Each spinning gun barrel cluster on the ride turns on a spindle with two 6003 ball bearings (17 × 35 × 10 mm), 56 mm between centres. I need the part that keeps their inner rings apart.

The bearings are pressed on from one end, so the second one is pushed home against this part; allow 3 kN. On the way in it has to pass a bearing seat of 17.01 mm. Between the seats the spindle is 16.6 mm. The inner rings are about 22.8 mm across outside, and nothing may touch the outer rings or seals. The fixed housing around it has a 31 mm bore. Speed is 110 rpm, indoors. Make 200 a year.

With 10 mm bearings at 56 mm centres, the gap between the inner rings is 46 mm, and that is the length. The two end faces must be square and parallel, or the press would tilt a ring. Turning gives that directly.

The bore is 17.4 mm, so the sleeve slides over the 17.01 mm seat with 0.39 mm to spare. The outside is 22 mm: it bears only on the inner rings, stays off the seals and clears the housing by 4.5 mm all round.

The wall is then 2.3 mm, and the chamfers leave end faces of 80 mm². At 3 kN that's 37 MPa, which C45 carries without yielding. Half-millimetre chamfers at both ends remove burrs and ease it onto the spindle. It's blackened against rust.

The model, in FreeCAD:

```python
"""Spindle spacer."""

import FreeCAD as App
import Part
from FreeCAD import Vector

LEAD_IN = 0.5

# outside, inside: (diameter, z where it ends), from z = start
start = 220
outside = (22, 266)
inside = (17.4, 266)

# Points (r, z), with a lead-in chamfer on each free corner
r, z1 = outside[0] / 2, outside[1]
points = [(r - LEAD_IN, start), (r, start + LEAD_IN), (r, z1 - LEAD_IN), (r - LEAD_IN, z1)]
r, z1 = inside[0] / 2, inside[1]
points += [(r + LEAD_IN, z1), (r, z1 - LEAD_IN), (r, start + LEAD_IN), (r + LEAD_IN, start)]

profile = Part.makePolygon([Vector(r, 0, z) for r, z in points + points[:1]])
piece = Part.Face(profile).revolve(Vector(0, 0, 0), Vector(0, 0, 1), 360)

result = piece
Part.show(result)
```
